- Job: the lower half of a clamp that holds a drone's arm, a 16 mm tube, above the body's floor plate. Two clamps hold each arm.
- Datum: the tube's axis. The floor plate's top is 11 mm below it. The upper half's split face is 0.2 mm above it.
- M3 screws come from both sides on the same two axes, 11 mm either side of the tube's axis. They reach 4.5 mm in from below and 5.6 mm from above.
- At each arm's inner clamp a 2 x 5 mm steel pin, standing on the floor plate, must enter the tube's 1 mm wall from below to fix its rotation.
- Worst load: 190 N downward from the tube in a hard landing.
- 1,600 a year, all interchangeable.

Two opposed screws share each axis, so one M3 thread runs right through the 10.8 mm height. Their ends stay 0.7 mm apart.

I saw the blank from 6061 flat bar and mill the seat and split face. The body is 28 mm wide, which leaves 1.5 mm of metal on both sides of each thread. It is 6 mm thick along the tube. Its top stops 0.2 mm short of the axis, so 0.4 mm stays open between the halves and the screws grip the tube before the faces meet.

A 1.98 mm reamed hole under the seat holds the 2 mm pin by a press fit. With 3 mm of metal there, the pin stands 2 mm into the seat and passes through the tube's wall. Every saddle has this hole, although only half of them receive a pin, which keeps one part for all places.

CAD program (OpenSCAD, mm):

```openscad
// Clamp saddle.

$fn = 96;

tube_d = 16;
clamp_w = 28;
clamp_t = 6;
clamp_pitch = 22;
clamp_gap = 0.2;
pin_seat = 1.98;
lower_top = -11;
eps = 0.01;

module hole(d) {
    translate([0, 0, lower_top - eps])
        cylinder(d = d, h = -lower_top - clamp_gap + 2 * eps);
}

difference() {
    translate([-clamp_t / 2, -clamp_w / 2, lower_top])
        cube([clamp_t, clamp_w, -lower_top - clamp_gap]);

    rotate([0, 90, 0])
        cylinder(d = tube_d, h = clamp_t + 2 * eps, center = true);

    for (y = [-1, 1] * clamp_pitch / 2)
        translate([0, y, 0])
            hole(3);  // M3

    hole(pin_seat);
}
```
